The wrist of a prosthetic hand bends by 90° between two plastic ears. You are designing the pivot that each ear turns on, 200 a year.

Heights are from the floor of a pilot hole in the hand. The pilot is 7.2 mm round with two flats 6.2 mm apart, and its mouth is at 2.2. The ear's inner face is at 2.6. Its bore is 7.3 mm up to a seat at 6.9, then 10.4 mm to the outer face at 11.4.

An M4 screw with a 2.2 mm high, 7.6 mm wide head passes through into a nut in the hand. It must draw the ear inward with 60 N onto a rubber friction ring, and must be able to take up 0.4 mm of wear. Turning the ear must not turn the screw. The head ends at least 1 mm below the outer face. Side load is 16 N.

This pivot must pass the screw's pull to the ear but keep the ear's turning away from the screw. It is a flanged bush, turned from 6061 aluminium bar: light, and ample for 60 N.

The body is 7 mm, which runs in the ear's 7.3 mm bore. A 10 × 1 mm flange lies on the ear's seat and carries the screw head. The bore is 4.2 mm for the M4.

Two flats, 6 mm apart and 2.3 mm long, are milled on the foot. They slide in the keyed pilot, so friction under the flange can't reach the screw. The wall left at the flats is (6 − 4.2)/2 = 0.9 mm.

Under the flange the bush is 6.5 mm long. Its foot therefore stands 0.4 mm above the pilot's floor, and the screw can follow the wear. The head ends at 10.1, which is 1.3 mm below the face.

The part in build123d (millimetres):

```python
"""Wrist bush."""

from functools import cache
from build123d import *

BUSH_D, BUSH_BORE, BUSH_FLANGE_D, BUSH_FLANGE_T = 7, 4.2, 10, 1
BUSH_FOOT_Z = 21
BUSH_TOP_Z = 28.5
BUSH_FLATS, BUSH_FLATS_L = 6, 2.3


def block(x, y, z):
    """A box between two values of each axis."""
    return Solid.make_box(*(abs(b - a) for a, b in (x, y, z)), Plane((min(x), min(y), min(z))))


def flanged_bush(d, bore, length, flange_d, flange_t):
    """Its foot stands on z = 0."""
    with BuildPart() as part:
        with BuildSketch(Plane.XZ):
            Polygon((bore / 2, 0), (d / 2 - 0.3, 0), (d / 2, 0.3), (d / 2, length), (flange_d / 2, length), (flange_d / 2, length + flange_t), (bore / 2, length + flange_t), align=None)
        revolve(axis=Axis.Z)
    return part.part


WRIST_BUSH = (BUSH_D, BUSH_BORE, BUSH_TOP_Z - BUSH_FLANGE_T - BUSH_FOOT_Z, BUSH_FLANGE_D, BUSH_FLANGE_T)


@cache
def make_wrist_bush():
    """The ear turns on it. It slides in the body's pilot, where its flats keep the turning from the screw.

    The screw, locked in its nut by a nylon patch, draws flange and ear onto the friction washer: a quarter turn changes the wrist's torque by nearly half.
    """
    with BuildPart() as part:
        add(flanged_bush(*WRIST_BUSH))
        for side in (1, -1):
            add(block((-BUSH_D, BUSH_D), (side * BUSH_FLATS / 2, side * BUSH_D), (0, BUSH_FLATS_L)), mode=Mode.SUBTRACT)
    return part.part


result = make_wrist_bush()
```
